Design the lower lip of a robot vacuum's bumper. It closes the bumper from below and keeps it from being lifted off the chassis.

Datum: floor under the robot's centre, nose toward -y.

- Bumper: half ring about (0, -2), outer radius 155, lower edge at z 22. Its four bosses for 2.2 mm screws stand at radius 149.8, 8 and 59 degrees forward of each side.
- Chassis rim: radius 143.4 about the origin. Bumper and strip move 4 mm back, or 3 aside with 2.5 back.
- Chassis tabs reach over the strip at z 22.3, beside the screws and at the nose. Lifting the robot by its bumper presses them down, up to 14 N each.
- Keep free: all that lies behind y -149.3, for 16.5 mm each side of the nose; 5.4 mm circles at (±28.6, -145.2) and (±142.2, -21); all inside radius 149.6 about the datum, around 37 degrees forward of each side.
- The body behind its ends starts at y -3.

100,000 a year.

A half ring about 300 mm across, at this volume, is a moulding; ABS is tough enough for a lip that scrapes along skirting.

The inner radius follows from the movement: 143.4 for the rim plus 3 aside leaves 0.1 mm at 146.5. The ends stop at y -7.5, so 0.5 mm remains after 4 mm of travel. The inner edge is cut back where the neighbours need room.

The section is 3.8 mm deep, flat on top against the bumper, with its outer underside sloping up. The tabs find it 0.3 mm below them. Most stand close to screws, which keeps the bending short; the pull still needs a test. The one at the nose does not: with the bumper's four screws alone, those on either side of it are 154 mm apart, and 14 N there bows the strip down by 5 mm or more, even if its ends are held rigidly. So the strip has holes for two more screws, 22 mm each side of the nose at the same radius, which bring the sag down to about 0.5 mm. The bumper's designer is asked for two more bosses to match, like the other four, 8.5 degrees each side of the nose.

The end screws are 297 mm apart, and two mouldings never shrink quite alike. All holes are 2.8 mm for 2.2 mm screws, and the end ones are slots, 0.5 mm longer across the robot. Counterbores up to 2.3 mm deep sink the heads almost fully and leave 1.5 mm of plastic to clamp.

The model, in build123d:

```python
"""Bumper strip."""

from math import cos, radians, sin
from build123d import *

DRAFT = 0.6
BUMPER_AT = (0, -2)
BUMPER_R = 155
BUMPER_END = -8.5
STRIP_R, STRIP_TOP = 146.5, 22
BUMPER_SCREWS = (-8, -59, -81.5, -98.5, -121, -172)  # the middle two hold the strip up beside the nose tab
BUMPER_SCREW_R = 149.8
STRIP_HOLE, STRIP_COUNTERBORE, STRIP_SLOT = 2.8, 4.8, 0.5


def polar(r, angle, about=(0, 0)):
    return about[0] + r * cos(radians(angle)), about[1] + r * sin(radians(angle))


def paired(places):
    """Each place on the left, then each on the right."""
    return [(side * p[0], *p[1:]) for side in (1, -1) for p in places]


def poly(points, r=0):
    with BuildSketch() as s:
        Polygon(*points, align=None)
        if r:
            fillet(s.vertices(), r)
    return s.sketch


def rect(x0, x1, y0, y1, r=0):
    return poly([(x0, y0), (x1, y0), (x1, y1), (x0, y1)], r)


def discs(places, d):
    with BuildSketch() as s:
        with Locations(*[p[:2] for p in places]):
            Circle(d / 2)
    return s.sketch


def disc(d, at=(0, 0)):
    return discs([at], d)


def section(points):
    """A closed outline; a point with a third item "arc" is the middle of an arc between its neighbours."""
    edges = []
    for before, here, after in zip(points[-1:] + points, points, points[1:] + points[:1]):
        if len(here) == 3:
            edges.append(Edge.make_three_point_arc(before, here[:2], after))
        elif len(after) == 2:
            edges.append(Edge.make_line(here, after))
    with BuildSketch() as s:
        add(Face(Wire(edges)))
    return s.sketch


def prism(sketch, z0, z1, taper=DRAFT):
    """The sketch at z0, extruded to z1; it narrows on the way by the taper."""
    with BuildPart() as p:
        extrude(sketch.moved(Pos(0, 0, z0)), amount=z1 - z0, dir=(0, 0, 1))
    neutral = Plane((0, 0, z0), z_dir=(0, 0, 1 if z1 > z0 else -1))
    return [s.draft([f for f in s.faces() if abs(f.normal_at().Z) < 0.5], neutral, taper) if taper else s for s in p.solids()]


def pocket(sketch, z0, z1, taper=DRAFT):
    add(prism(sketch, z0, z1, taper), mode=Mode.SUBTRACT)


def trim(solids):
    add(solids, mode=Mode.INTERSECT)


def turned(points, start=0, sweep=360, at=(0, 0)):
    """An (r, z) section revolved about an upright axis."""
    with BuildPart() as p:
        revolve((Plane.XZ * section(points)).face(), Axis.Z, sweep)
    return [p.solid().moved(Location((*at, 0), start))]


STRIP_SCREWS = [polar(BUMPER_SCREW_R, angle, BUMPER_AT) for angle in BUMPER_SCREWS]


def bumper_plan(z0, z1):
    half = [(140, BUMPER_END + 1), (151, BUMPER_END + 1), (160, BUMPER_END - 6), (160, -170)]
    return prism(poly(half + [(-x, y) for x, y in half[::-1]]), z0, z1)


low = STRIP_TOP - 3.8
with BuildPart() as p:
    add(turned([(STRIP_R + 0.1, low), (STRIP_R + 3, low), (BUMPER_R - 0.8, STRIP_TOP - 1.6), (BUMPER_R, STRIP_TOP), (STRIP_R, STRIP_TOP)], 180, 180, BUMPER_AT))
    trim(bumper_plan(STRIP_TOP + 1, low - 1))
    # the room to keep free; the circles near the ends stop just short of the strip
    pocket(rect(-16.5, 16.5, -149.3, -140), low - 1, STRIP_TOP + 1, 1)
    pocket(discs(paired([(28.6, -145.2), (142.2, -21)]), 5.4), low - 1, STRIP_TOP + 1, 1)
    for angle in (-37, -143):
        pocket(disc(170, polar(64.6, angle)), low - 1, STRIP_TOP + 1, 1)
    for d, top in ((STRIP_HOLE, STRIP_TOP), (STRIP_COUNTERBORE, STRIP_TOP - 1.5)):
        with BuildSketch(mode=Mode.PRIVATE) as holes:
            with Locations(*STRIP_SCREWS[1:-1]):
                Circle(d / 2)
            with Locations(STRIP_SCREWS[0], STRIP_SCREWS[-1]):
                SlotCenterToCenter(STRIP_SLOT, d)
        pocket(holes.sketch, low - 1, top, 0)

result = p.part
```
